Two upright bars join the ends of a pair of horizontal guide rods, and a motor unit for a patient's arm plugs into the top of either. Measured down from the top, the rods' centres lie at 45.5 and 105.5 mm. Their ends are pegs 11.9 mm square and 14.8 mm long, and screws with 16 mm washers clamp the bar against the rods' shoulders.

The motor unit's post is 11.9 mm along the rods and 16.9 mm across them, 36 mm long; its lowest 9.5 mm have corners of 4 mm. It must lift out by hand yet hardly rock. An M6 wing screw from behind meets it 31 mm down, through a boss with a 7.9 mm root. A 12 mm handle rod joins the rear face 98 mm down. Loads reach 46 N m in the rods' plane (52 at the upper rod), with 30 N m fore and aft and 60 of twist; 600 a year.

The bar must be weldable and keep two kinds of close fit, so it is S355 flat, 15 × 20 mm and 121 mm long, milled and broached after boss and handle are welded on.

The post's socket is 12 × 17 mm, for 0.1 mm of play, and 36.5 mm deep. A cutter leaves corners of 4 mm. The upper 27 mm are broached nearly square, and the post's rounded foot fits the rest.

Below the socket the bar stays solid, so the rods' pegs bear over 14 of its 15 mm, all but the chamfers, in holes 12 mm square. Beside each hole two walls of 4 × 15 mm remain, with 274 mm³ between them once rounded edges and chamfers are off: 52 N m give 190 MPa, and 30 fore and aft add 40. The twist pushes one wall along the rods and the other back, with 3750 N each at 16 mm apart. Where the hole's corners begin, 4.5 mm from its middle, that adds 123 MPa, or 353 in all, even if the upper peg takes none of the twist. In the socket's 1.5 mm walls, bending makes 168 MPa and the twist 80 MPa of shear, about 220 MPa together. Both stay under 355, the walls beside the upper hole only just.

Half-millimetre chamfers on the square holes clear the root radius of the pegs. An 8 mm hole in the rear wall takes the boss.

The part in CadQuery (millimetres):

```python
"""Socket bar."""

import cadquery as cq

ROD_Z = (820.5, 880.5)
BOX_TUBE = (15, 20, 1.5, 2)
BAR_Z = 805
BAR_TOP = 926
ROD_SQUARE = 12
ROD_CORNER = 1.5
ROD_ROOT = 0.5
SOCKET_DEEP, SOCKET_CORNER, SOCKET_SQUARE = 36.5, 4, 27  # the post's socket is milled with these corners, and a blind broach squares them so deep
WING_DOWN = 31
BOSS_HOLE_D = 8


w, d, wall, r = BOX_TUBE
bar = cq.Workplane("XY").rect(w, d).extrude(BAR_Z - BAR_TOP).edges("|Z").fillet(r)

rods = (
    cq.Workplane("YZ")
    .pushPoints([(0, z - BAR_TOP) for z in ROD_Z])
    .rect(ROD_SQUARE, ROD_SQUARE)
    .extrude(w, both=True)
    .edges("|X")
    .fillet(ROD_CORNER)
)
# the rims of the rod holes, without the outlines of the side faces
rims = cq.selectors.BoxSelector((-w, -d / 2 + r + 1, BAR_Z - BAR_TOP + 1), (w, d / 2 - r - 1, -1))
bar = bar.cut(rods).faces("<X or >X").edges(rims).chamfer(ROD_ROOT)

milled = (
    cq.Workplane("XY")
    .rect(w - 2 * wall, d - 2 * wall)
    .extrude(-SOCKET_DEEP)
    .edges("|Z")
    .fillet(SOCKET_CORNER)
)
broached = (
    cq.Workplane("XY")
    .rect(w - 2 * wall, d - 2 * wall)
    .extrude(-SOCKET_SQUARE)
    .edges("|Z")
    .fillet(r - wall)
)

core = BOSS_HOLE_D / 2
depth = 2
drill = (
    cq.Workplane("XY", origin=(0, -d / 2, -WING_DOWN))
    .polyline([(0, 0), (core, 0), (core, depth), (0, depth + 0.6 * core)])
    .close()
    .revolve(360, (0, 0, 0), (0, 1, 0))
)

result = bar.cut(milled).cut(broached).cut(drill)
```
